- This plate is the floor of a small satellite's avionics box. It carries the battery, a momentum wheel, torque rods and gyros.
- Datum: its underside, which rests on the craft's core, and the body's axis.
- It fits a rebate in the box 97.4 mm square, with corners of R15.2 and 7 mm deep. M3 screws pass at (±40.9, ±40.9).
- An 8 mm harness tube comes up at (0, 0), to height 9.
- Battery with its side cushions and free play: 67.4 x 39.7, centred at (0, -25.8), 23 high on sponge pads 1.4 high. Its top may reach height 27.
- M2.5 screws from above: (±40, -22), (±40, -4), (±20, 18.5), (-39.5, 18), (-39.5, 24), (36.5, 30.5), (42.5, 30.5). A 2 mm dowel at (0, 18.5).
- Folded film lies below: no chips or screw ends may come through. Air must escape during launch.
- About 0.8 kg stands on it at 20 g: 160 N.
- Two needed a year.

On a plain 7 mm plate the battery's top would reach 7 + 1.4 + 23 = 31.4 mm, over the limit of 27. So I sink its seat 5 mm, which puts the top at 26.4 and leaves a 2 mm floor under the cells.

The plate is milled from 6061-T6. It is 97.3 mm square, 0.1 less than the rebate, with a lead-in on its upper edge. The full 7 mm stays wherever something is screwed on. The M2.5 threads are 4.7 deep in blind holes that stop short of the underside, so nothing comes out above the film.

Between the screws, three pockets 3 mm deep save mass and leave 4 mm. Three 6 mm holes through one of them let the air out. Pocket corners have a radius of 3.2 mm, for a 6 mm cutter.

CAD program (FreeCAD, mm):

```python
"""Bulkhead. Z is measured along the whole craft: the underside, the brief's height 0, lies at Z = 274."""

import math
import FreeCAD as App
import Part
from FreeCAD import Vector

SIDE = 100
HALF = SIDE / 2
WALL = 2.5
INNER = HALF - WALL
Z_BAY = 274
QUARTERS = range(4)
LEAD_IN = 0.3
PITCH = {2: 0.4, 2.5: 0.45, 2.845: 0.635, 3: 0.5, 4: 0.7, 6: 0.75, 8: 0.75}  # 2.845 is #4-40 UNC; M6 and M8 are fine
TAP_DRILL = {2: 1.6, 2.5: 2.05, 2.845: 2.25, 3: 2.5, 4: 3.3, 6: 5.25, 8: 7.25}
CLEARANCE = {2: 2.4, 2.5: 2.9, 2.845: 3.1, 3: 3.4}
DOWEL = 2


def turned(point, degrees):
    """A point turned about the origin; what follows x and y is kept."""
    c, s = math.cos(math.radians(degrees)), math.sin(math.radians(degrees))
    return (point[0] * c - point[1] * s, point[0] * s + point[1] * c, *point[2:])


def fourfold(points, start=0):
    return [turned(p, start + 90 * k) for k in QUARTERS for p in points]


def mirrored(points):
    """The right half of an outline, and its left half after it."""
    return [*points, *((-p[0], *p[1:]) for p in reversed(points))]


TUBE_D = 8
Z_SHELF = 281
CAVITY_R = 14
REBATE = 1.2
TIE_SCREWS = fourfold([(40.9, 40.9)])
BATTERY, BATTERY_Y, BATTERY_SUNK, POCKET_DEPTH, HEATER_T = (7.5, 38, 23), -25.8, 5, 3, 0.15
CUSHION = (22, 32, 5)
CUSHION_SQUEEZE = 1.4
BATTERY_GAP = 0.7
PACK_L = 8 * BATTERY[0] - 0.05
BATTERY_ROOM = (PACK_L + 2 * (HEATER_T + CUSHION[2] - CUSHION_SQUEEZE), BATTERY[1] + 2 * (HEATER_T + BATTERY_GAP))
CAGE_SCREWS = mirrored([(40, -22), (40, -4)])
STAND_SCREWS = [(x, 18.5) for x in (-20, 20)]
STAND_DOWEL = (0, 18.5)
SADDLE_SCREWS = [(-39.5, y) for y in (18, 24)]
GYRO_SCREWS = [(x, 30.5) for x in (36.5, 42.5)]
SHELF_SCREWS, SHELF_VENTS = [*CAGE_SCREWS, *STAND_SCREWS, *SADDLE_SCREWS, *GYRO_SCREWS], [(-16, 1), (-24, 1), (-24, 9)]


def outline(corners):
    """A face through corners (x, y, radius), listed counterclockwise."""
    points = [Vector(x, y, 0) for x, y, _ in corners]
    arcs = []
    for i, (_, _, radius) in enumerate(corners):
        p = points[i]
        to_last = (points[i - 1] - p).normalize()
        to_next = (points[(i + 1) % len(points)] - p).normalize()
        half = to_last.getAngle(to_next) / 2
        inward = (to_last + to_next).normalize()
        reach = radius / math.tan(half)
        middle = p + inward * (radius / math.sin(half) - radius)
        arcs.append((p + to_last * reach, middle, p + to_next * reach))
    edges = []
    for i, (start, middle, end) in enumerate(arcs):
        edges.append(Part.Arc(start, middle, end).toShape())
        edges.append(Part.LineSegment(end, arcs[(i + 1) % len(arcs)][0]).toShape())
    return Part.Face(Part.Wire(edges))


def rounded_rectangle(width, height, radius, x=0, y=0):
    face = outline(mirrored([(width / 2, -height / 2, radius), (width / 2, height / 2, radius)]))
    return face.translated(Vector(x, y, 0))


def on_top(z, points, tool):
    return [tool.translated(Vector(x, y, z)) for x, y in points]


def bore(d, depth, lead_in=0.0):
    tool = Part.makeCylinder(d / 2, depth, Vector(0, 0, -depth))
    if lead_in:
        tool = tool.fuse(Part.makeCone(d / 2, d / 2 + lead_in, lead_in, Vector(0, 0, -lead_in)))
    return tool


def drilled(d, depth):
    """A blind hole that ends in the drill's point."""
    return bore(d, depth).fuse(Part.makeCone(0, d / 2, 0.3 * d, Vector(0, 0, -depth - 0.3 * d)))


def tapped(size, depth):
    """A blind thread, drilled two pitches deeper."""
    return bore(size, depth).fuse(drilled(TAP_DRILL[size], depth + 2 * PITCH[size]))


def reamed(d, depth):
    """A blind pin hole, drilled 0.6 deeper."""
    return bore(d, depth, 0.2).fuse(drilled(round(d - 0.2, 1), depth + 0.6))


def at_height(z, face):
    return face.translated(Vector(0, 0, z))


def cavity(grown):
    return rounded_rectangle(2 * (INNER + grown), 2 * (INNER + grown), CAVITY_R + grown)


plate = at_height(Z_BAY, cavity(REBATE - 0.05)).extrude(Vector(0, 0, Z_SHELF - Z_BAY))
plate = plate.makeChamfer(LEAD_IN, [e for e in plate.Edges if abs(e.CenterOfMass.z - Z_SHELF) < 1e-4])

# seat of the battery
seat = at_height(Z_SHELF - BATTERY_SUNK, rounded_rectangle(*BATTERY_ROOM, 3.2, 0, BATTERY_Y))
plate = plate.cut(seat.extrude(Vector(0, 0, BATTERY_SUNK)))

# pockets that save mass
pockets = [rounded_rectangle(16, 16, 3.2, x, 5) for x in (-20, 20)]
pockets.append(outline(mirrored([(19, 24, 3.2), (22, 27, 3.2), (22, 43, 3.2)])))
plate = plate.cut([at_height(Z_SHELF - POCKET_DEPTH, p).extrude(Vector(0, 0, POCKET_DEPTH)) for p in pockets])

holes = [
    *on_top(Z_SHELF, [(0, 0)], bore(TUBE_D + 0.1, 7, LEAD_IN)),
    *on_top(Z_SHELF, SHELF_VENTS, bore(6, 7)),
    *on_top(Z_SHELF, TIE_SCREWS, bore(CLEARANCE[3], 7)),
    *on_top(Z_SHELF, SHELF_SCREWS, tapped(2.5, 4.7)),
    *on_top(Z_SHELF, [STAND_DOWEL], reamed(DOWEL, 3)),
]
plate = plate.cut(holes).removeSplitter()

result = plate
Part.show(result)
```
